This is the last intermediate gear of a micro servo, and its pinion carries the highest tooth load in the train. It spins on a fixed 1.0 mm steel pin. All heights are from its underside.

- Driven by a 9-tooth pinion, module 0.3, shift +0.4, at 6.0 mm centres, with teeth up to 2.4. Ratio 3.44.
- Drives a 23-tooth wheel, module 0.4, shift -0.35, at 6.0 mm centres, face 2.6 to 6.6. Ratio 3.29.
- Pressure angle 20 degrees throughout.
- Below, at -0.05, a 1.8 mm collar of another gear; above, at 6.65, a fixed 2.2 mm boss.

Stall puts 11 N on its wheel and 32 N on its pinion; long running, a third of that. Top speed is about 330 rpm, greased, in dry or damp air. Yearly need: 200,000.

The pinion decides this gear. The ratio gives it seven teeth, and 32 N over a 4.0 mm face makes about 32 / (4.0 x 0.4 x 0.3) = 67 MPa at the roots. Acetal just reaches its yield there at stall and runs at a third of it. It also hardly swells, so the mesh holds in damp air. A shift of +0.35 thickens the roots. Between them and the 1.04 mm bore 0.6 mm is left.

The 31-tooth wheel has a 2.3 mm face. Solid, it would be the thickest section and sink as it cools, so it is cored from above to a 1.1 mm web, with 0.3 mm fillets.

The gear is 6.6 mm tall, which leaves 0.05 mm at each thrust face. The pinion's teeth run to the top, since only a fixed boss lies above. It is injection moulded through three gates, sunk 0.3 mm in the underside and outside the collar it rests on.

CAD program (CadQuery, mm):

```python
"""Gear C."""

import cadquery as cq
from math import acos, cos, pi, radians, sin, tan

ROOT_R = 0.3
LEAD_IN = 0.2
WELL_Z = 15.8
STAGES = ((0.2, 9, 48), (0.25, 9, 39), (0.3, 9, 31), (0.4, 7, 23))
PROFILES = ((0.35, 0.95, 0.9), (0.35, 0.96, 0.85), (0.4, 0.93, 0.85), (0.35, 0.92, 0.8))
PINION_CLEARANCE, WHEEL_CLEARANCE, ROOT_ROUND = 0.25, 0.15, 0.45  # at the roots, in modules
PRESSURE_ANGLE, BACKLASH = 20, 0.04  # half of it off each gear
FACES = (0.8, 1.1, 2.3, 4.0)
WEB = 1.1
RIM = 0.9
HUB_D = 4.4
WHEEL_GAPS = (0.3, 0.4, 0.4, 0.3)
RUN_PLAY, BORE_CHAMFER = 0.04, 0.1  # the bores' core pins are ground to suit the first shots, within 0.01
GATE_R, GATES, GATE_SINK_D, GATE_SINK = 2.4, 3, 1.3, 0.3  # the gates' stubs lie sunk, off the thrust faces
PIN_D = 1.0
A_Z = WELL_Z + WHEEL_GAPS[0]
B_Z = A_Z + FACES[0] + WHEEL_GAPS[1]
C_Z = B_Z + FACES[1] + WHEEL_GAPS[2]
OUTPUT_Z = C_Z + FACES[2] + WHEEL_GAPS[3]
GEARS_TOP = OUTPUT_Z + FACES[3]


def polar(radius, angle):
    """The point at that radius and angle (radians)."""
    return radius * cos(angle), radius * sin(angle)


def pinion_radii(stage):
    """Root and tip radius of a stage's pinion."""
    (module, teeth, _), (shift, addendum, mate) = STAGES[stage], PROFILES[stage]
    return module * (teeth / 2 + shift - mate - PINION_CLEARANCE), module * (teeth / 2 + shift + addendum)


def wheel_radii(stage):
    """Root and tip radius of a stage's wheel."""
    (module, _, teeth), (shift, mate, addendum) = STAGES[stage], PROFILES[stage]
    return module * (teeth / 2 - shift - mate - WHEEL_CLEARANCE), module * (teeth / 2 - shift + addendum)


def toothed(module, teeth, shift, root, tip, first):
    """An involute gear's outline with round roots; its first tooth points at that angle."""
    alpha = radians(PRESSURE_ANGLE)
    base = module * teeth / 2 * cos(alpha)
    foot = max(base, root + ROOT_ROUND * module)

    def half_tooth(radius):
        roll = acos(base / radius)
        return (pi / 2 + 2 * shift * tan(alpha) - BACKLASH / 2 / module) / teeth + tan(alpha) - alpha - tan(roll) + roll

    flank = [(r, half_tooth(r)) for r in (foot, 0.6 * foot + 0.4 * tip, tip)]
    step = 2 * pi / teeth
    outline = cq.Workplane("XY").moveTo(*polar(foot, radians(first) - half_tooth(foot)))
    for k in range(teeth):
        at = radians(first) + k * step
        rising = [polar(r, at - half) for r, half in flank]
        falling = [polar(r, at + half) for r, half in reversed(flank)]
        outline = (
            outline.threePointArc(*rising[1:])
            .lineTo(*falling[0])
            .threePointArc(*falling[1:])
            .threePointArc(polar(root, at + step / 2), polar(foot, at + step - half_tooth(foot)))
        )
    return outline.close()


def pinion_outline(stage):
    """A pinion, with a tooth toward its wheel."""
    module, teeth, _ = STAGES[stage]
    return toothed(module, teeth, PROFILES[stage][0], *pinion_radii(stage), 180 if stage == 2 else 0)


def wheel_outline(stage):
    """A wheel, with a gap toward its pinion."""
    module, _, teeth = STAGES[stage]
    return toothed(module, teeth, -PROFILES[stage][0], *wheel_radii(stage), (0 if stage == 2 else 180) + 180 / teeth)


def gate_sink():
    """The dimple in a gear's underside that hides a torn gate's stub."""
    return cq.Solid.makeCone(GATE_SINK_D / 2, GATE_SINK_D / 2 - LEAD_IN, GATE_SINK)


stage = 2
height = GEARS_TOP - C_Z
shaft_d = PIN_D

recess = (
    cq.Workplane("XY", origin=(0, 0, WEB))
    .circle(wheel_radii(stage)[0] - RIM)
    .circle(HUB_D / 2)
    .extrude(FACES[stage])
    .faces("<Z")
    .edges()
    .fillet(ROOT_R)
)
sinks = cq.Workplane("XY").polarArray(GATE_R, 0, 360, GATES).eachpoint(lambda loc: gate_sink().moved(loc))

result = (
    wheel_outline(stage)
    .extrude(FACES[stage])
    .cut(recess)
    .union(pinion_outline(stage + 1).extrude(height))
    .faces("<Z")
    .workplane(origin=(0, 0, 0))
    .cskHole(shaft_d + RUN_PLAY, shaft_d + RUN_PLAY + 2 * BORE_CHAMFER, 90)
    .cut(sinks)
)
```
